The lower suspension arms of a robot car are flat 6 mm aluminium plates. Each corner of a plate needs an eye in which a pivot pin turns.

Datum: the pin's axis, which lies in the plate's middle plane.
- The plate's milled end is 8.5 mm from the axis. The plate has M4 threads at 14.5 and 24 mm, square to its faces.
- The pin is 6 mm. It runs in a flanged plain bush, 8 mm outside and 10 mm long with its 1 mm flange, which is pressed in.
- Two eyes lie on each pivot axis and must line up when screwed on.
- Between the bush's flange and the pin's head, 10.3 mm is free.
- Load: about 300 N across the pin in any direction, from a bump at three times the laden wheel load. The arm swings some 24°.
- Grit and dust. 3,200 a year.

Seen along the pin, the part is one constant outline: a round eye with a tail that lies on the plate. It can be laser-cut from 10 mm 6061 plate, and only the faces that meet the arm are milled.

The eye has a 7 mm radius, which leaves 3 mm of wall round the 8 mm bore. The bore is reamed in a jig for the bush. Below the tail, a heel butts against the plate's milled end. It sets the distance to the axis and squares the block, so both eyes line up without relying on screw clearance.

The tail is 7 mm thick, with two 4.3 mm holes. At the first one, 300 N × 14.5 mm bends a section of 5.7 x 7 mm at about 93 MPa, which 6061-T6 takes easily.

The model, in CadQuery:

```python
"""Lower block."""

import cadquery as cq

ARM_T = 6
ARM_GAP = 8.5
BLOCK_W, EYE_R, TAIL_T, TAIL_L, TAIL_HOLES, TAIL_HOLE_D, HEEL = 10, 7, 7, 29, (14.5, 24), 4.3, 5
PIVOT_BUSH_D = 8

seat = ARM_T / 2
tail = (
    cq.Workplane("XY")
    .polyline([
        (0, seat),
        (4, 1.5 - EYE_R),
        (ARM_GAP, seat - HEEL),
        (ARM_GAP, seat),
        (TAIL_L, seat),
        (TAIL_L, seat + TAIL_T),
        (EYE_R + 2, seat + TAIL_T),
        (-1.5, EYE_R - 0.2),
    ])
    .close()
    .extrude(BLOCK_W / 2, both=True)
)

result = (
    cq.Workplane("XY")
    .circle(EYE_R)
    .extrude(BLOCK_W / 2, both=True)
    .union(tail)
    .moveTo(0, 0)
    .circle(PIVOT_BUSH_D / 2)
    .cutThruAll()
    .copyWorkplane(cq.Workplane("XZ"))
    .pushPoints([(u, 0) for u in TAIL_HOLES])
    .circle(TAIL_HOLE_D / 2)
    .cutThruAll()
)
```
